Datum: the foot plate's centreline and the floor.

- Role: upper half of the strap that holds a wearer's shoe down on an exoskeleton's foot plate; opened and closed at every use.
- Fixing point: a tapped M4 hole in the plate's outboard side, 65 mm from the centreline and 20 mm above the floor.
- Mating strap: 38 mm wide, with hooks on its outer face, fixed on the inboard side. It rises there with its outer face at 66.5 mm, turns at R56.5, and crosses the instep 125.5 mm above the floor to 6 mm past the centreline.
- That strap's screw head, 20 mm above the floor, must stay clear.
- Load: a 5 kg foot unit lifted at 2 g pulls about 100 N over the instep, 50 N a side.
- Quantity: 4 a year.

Closing by hand over hooks calls for loop tape, cut from the roll. Matching the strap's 38 mm width uses its hooks from edge to edge.

The tape starts 10 mm below its screw, rises on the outboard side, turns over the instep and comes down inboard to 30 mm above the other screw. Its end can be gripped there, and the screw stays free. Laid flat, that is 277 mm. It overlaps the strap by about 124 mm, or 47 cm², so 50 N shears the hooks with only 0.01 N/mm². The long overlap is there for adjustment to different shoes.

One 4.5 mm hole takes the M4 screw, with 10 mm of tape beyond it. A large washer should spread the pull, since the weave would tear round a bare head. Corners are R4, so they do not lift.

The model, in build123d:

```python
"""Instep flap.

The origin is the middle of its lower end, on the plate's outboard side: 65 mm from the centreline and 10 mm above the floor. There x points up and z outboard.
ARCH_FLAP_PATH runs inboard from the centreline and up from the screws.
"""

import math
from build123d import *

CLEAR = {3: 3.4, 4: 4.5, 5: 5.5, 6: 6.6, 8: 9}
FOOT_W = 130
WEB_T, WEB_W, TAB = 1.5, 38, 10  # webbing, and its length beyond a screw
ARCH_RISE = 104
ARCH_R = 55


def outline(*corners):
    """A face inside the tangents to circles (u, v, r), given anticlockwise; r is negative at a hollow corner, and left out at a sharp one."""
    circles = [(Vector(c[0], c[1]), c[2] if len(c) > 2 else 0) for c in corners]
    pairs = list(zip(circles, circles[1:] + circles[:1]))
    ways = [math.atan2((b - a).Y, (b - a).X) + math.asin((ra - rb) / (b - a).length) for (a, ra), (b, rb) in pairs]
    touch = lambda centre, r, way: centre + Vector(math.sin(way), -math.cos(way)) * r
    edges = []
    for k, ((a, ra), (b, rb)) in enumerate(pairs):
        if ra:
            turn = math.copysign((math.copysign(1, ra) * (ways[k] - ways[k - 1])) % math.tau, ra)
            edges.append(Edge.make_three_point_arc(*(touch(a, ra, ways[k - 1] + turn * f) for f in (0, 0.5, 1))))
        edges.append(Edge.make_line(touch(a, ra, ways[k]), touch(b, rb, ways[k])))
    return Face(Wire(edges))


def oblong(u0, u1, v0, v1, r=0):
    (u0, u1), (v0, v1) = sorted((u0, u1)), sorted((v0, v1))
    return outline((u0 + r, v0 + r, r), (u1 - r, v0 + r, r), (u1 - r, v1 - r, r), (u0 + r, v1 - r, r))


def disc(d, at=(0, 0)):
    return Face(Wire.make_circle(d / 2, Plane((*at, 0))))


def k_factor(radius, t):
    return 0.38 if radius <= t else 0.43 if radius <= 3 * t else 0.5


def allowance(angle, radius, t):
    return math.radians(abs(angle)) * (radius + k_factor(radius, t) * t)


def panels(bends, t, side=1):
    """Where the flat's plane lies after each of the bends (x, angle, inner radius) on one side of x = 0."""
    at, found = Location(), [Location()]
    for x, angle, radius in sorted((b for b in bends if b[0] * side > 0), key=lambda b: abs(b[0])):
        half, z = side * allowance(angle, radius, t) / 2, t + radius if angle > 0 else -radius
        at = at * Pos(x - half, 0, z) * Rot(0, -side * angle, 0) * Pos(-x - half, 0, -z)
        found.append(at)
    return found


def fold(blank, t, bends):
    """A sheet piece from its blank and its bends, which run along y."""
    solids = []
    for side in (1, -1):
        own = sorted((b for b in bends if b[0] * side > 0), key=lambda b: abs(b[0]))
        start = 0
        for at, (x, angle, radius) in zip(panels(bends, t, side), [*own, (side * 2000, 0, 0)]):
            half = side * allowance(angle, radius, t) / 2
            flat = blank.intersect(oblong(start, x - half, -1000, 1000))
            for face in flat.faces() if flat else []:
                panel = Solid.extrude(face, (0, 0, t))
                solids.append(panel.moved(at))
                for end in (f for f in panel.faces() if angle and abs(f.center().X - x + half) < 1e-6):
                    solids.append(Solid.revolve(end, abs(angle), Axis((x - half, 0, t + radius if angle > 0 else -radius), (0, -side * angle, 0))).moved(at))
            start = x + half
    with BuildPart() as sheet:
        add(solids)
    return sheet.part


def developed(path, t=WEB_T):
    """Length and bends of a strap whose underside follows corners (u, v, inner radius); a left turn folds up."""
    points = [Vector(*p[:2]) for p in path]
    length, bends = 0, []
    for a, b, c, corner in zip(points, points[1:], points[2:], path[1:]):
        angle = math.degrees(math.atan2((b - a).cross(c - b).Z, (b - a).dot(c - b)))
        setback = (corner[2] + t * (angle > 0)) * math.tan(math.radians(abs(angle) / 2))
        zone = allowance(angle, corner[2], t)
        bends.append((length + (b - a).length - setback + zone / 2, angle, corner[2]))
        length += (b - a).length - 2 * setback + zone
    return length + (points[-1] - points[-2]).length, bends


def pierced(blank, d, points):
    return blank.cut(*[disc(d, p) for p in points]).face()


ARCH_FLAP_PATH = [(-FOOT_W / 2, -TAB), (-FOOT_W / 2, ARCH_RISE + WEB_T, ARCH_R), (FOOT_W / 2 + WEB_T, ARCH_RISE + WEB_T, ARCH_R + WEB_T), (FOOT_W / 2 + WEB_T, 30)]


def flat_tape(path, *screws, width=WEB_W):
    """screws: from the tape's start, or from its end if negative."""
    length, bends = developed(path)
    return pierced(oblong(0, length, -width / 2, width / 2, 4), CLEAR[4], [(at % length, 0) for at in screws]), WEB_T, bends


def flat_instep_flap():
    return flat_tape(ARCH_FLAP_PATH, TAB)


result = fold(*flat_instep_flap())
```
